Datum: steering axis x = 0, floor z = 0, forks lowered, y from the fork's centre line.

- Stiffens a pallet truck's fork, a channel open at the bottom, 160 mm wide and 50 mm deep with 4.8 mm walls. Two ribs per fork, centred at y = ±35.
- The fork's inner top face is at z = 75.2 and its lower edge at z = 30. The heel plate's inner face is at x = 74.8.
- At rated load the fork bends by 1.3 kN·m near x = 570, with its lower edge in tension.
- A push rod moves between the ribs; keep y = ±30 free.
- The rod's 16 mm pin is fitted from the side at x = 145.9, z = 60.7, through a 26 mm hole in the fork's wall centred at z = 57.
- A swing arm reaches back to x = 1,048.
- Dry indoor use; 8,000 a year.

The fork's channel alone would see about 200 MPa at its lower edge under 1.3 kN·m. Two ribs over the full 45.2 mm of inner depth, each 6.35 mm thick, bring that to about 100 MPa.

The rib is laser-cut from S355 plate, which welds well to the fork, and is powder-coated with the frame. It starts at the heel plate, so it can be welded there too, and ends at x = 1,020, 28 mm short of the swing arm. Over the last 50 mm its lower edge rises until 20 mm of depth is left, so the fork's stiffness doesn't drop in one step.

A 26 mm hole at x = 145.9, z = 57 lines up with the hole in the fork's wall and lets the rod's pin through. At y = ±35 the rib's inner face is 31.8 mm from the centre line, clear of the rod's space.

The part in FreeCAD (millimetres):

```python
"""Fork rib, drawn flat: x is the brief's x, y is the height above the floor (the brief's z), and z = 0 is the middle of the rib's thickness."""

from math import radians, sin
import FreeCAD as App
import Part
from FreeCAD import Vector

T5 = 4.76
T6 = 6.35
FORK_TOP = 80
FORK_DEPTH = 50
HEEL_X = 70
ACCESS_D, ACCESS_Z = 26, 57
RIB_END = 1020
UNDERSIDE = FORK_TOP - T5
SHAFT_X = 174
LEVER_L = 72
LEVER_ANGLE = 23
CLEVIS_X = SHAFT_X - LEVER_L * sin(radians(LEVER_ANGLE))

heel, foot = HEEL_X + T5, FORK_TOP - FORK_DEPTH
points = [(heel, UNDERSIDE), (heel, foot), (RIB_END - 50, foot), (RIB_END, UNDERSIDE - 20), (RIB_END, UNDERSIDE)]
outline = Part.makePolygon([Vector(x, y, -T6 / 2) for x, y in points + points[:1]])
rib = Part.Face(outline).extrude(Vector(0, 0, T6))
access = Part.makeCylinder(ACCESS_D / 2, T6 + 2, Vector(CLEVIS_X, ACCESS_Z, -T6 / 2 - 1))
rib = rib.cut(access)

result = rib
Part.show(result)
```
